- Guides a gate that rises 50 mm to stop totes on a conveyor. Two rods share each gate.
- Datum: underside of the gate's foot, with the rod pointing down from it.
- Foot: 3 mm steel. An M6 x 12 screw comes through it into the rod.
- Bush: plastic, 12.2 mm bore, 52 mm long. Its top is 3 mm below the datum with the gate down, and 53 mm below with it up.
- With the gate down, the conveyor's floor is 102 mm below the datum.
- Load: 140 N sideways per rod, 51 mm above the datum, with the gate up.
- No lubrication, cardboard dust, many strokes a day.
- 400 a year.

With the gate up, the push acts 104 mm above the bush. That is 14.6 N m, and a solid 12 mm rod takes it at 86 MPa, under half of the yield of stainless 304, about 210 MPa. The M6 thread ends well above this section and does not weaken it.

Length is a compromise between guidance and the floor. At 98 mm the rod keeps 45 mm in the bush when raised, and stops 4 mm above the floor when lowered.

Bright 304 bar is already round and smooth enough for a plastic bush with 0.2 mm of play, and it does not rust where it runs dry. The lathe only faces and chamfers both ends and taps one. The chamfers are 0.5 mm, so the rod enters its bush without scraping it. The thread is 12 mm deep; the screw uses 9 mm.

CAD program (FreeCAD, mm):

```python
"""Gate rod."""

import FreeCAD as App
import Part
from FreeCAD import Vector

ROD_D = 12
ROD_L = 98
ROD_THREAD = 12
PITCH = {3: 0.5, 4: 0.7, 5: 0.8, 6: 1, 8: 1.25}
LEAD_IN = 0.5


def level(z):
    return App.Placement(Vector(0, 0, z), App.Rotation())


def holes(shape, plane, points, d, depth):
    """Holes that start on the plane and go in against its normal."""
    for x, y in points:
        hole = Part.makeCylinder(d / 2, depth, Vector(x, y, -depth))
        shape = shape.cut(hole.transformed(plane.toMatrix()))
    return shape


def blind_threads(shape, plane, points, d, depth):
    """Tapped holes, drilled three pitches deeper than their thread."""
    shape = holes(shape, plane, points, d, depth)
    return holes(shape, plane, points, round(d - PITCH[d], 1), depth + 3 * PITCH[d])


def rod(d, low, high):
    return Part.makeCylinder(d / 2, high - low, Vector(0, 0, low))


def rims(shape, *diameters):
    """The circular edges of these diameters."""
    return [e for e in shape.Edges if isinstance(e.Curve, Part.Circle) and any(abs(2 * e.Curve.Radius - d) < 0.005 for d in diameters)]


guide_rod = rod(ROD_D, -ROD_L, 0)
guide_rod = guide_rod.makeChamfer(LEAD_IN, rims(guide_rod, ROD_D))
guide_rod = blind_threads(guide_rod, level(0), [(0, 0)], 6, ROD_THREAD)

result = guide_rod.removeSplitter()
Part.show(result)
```
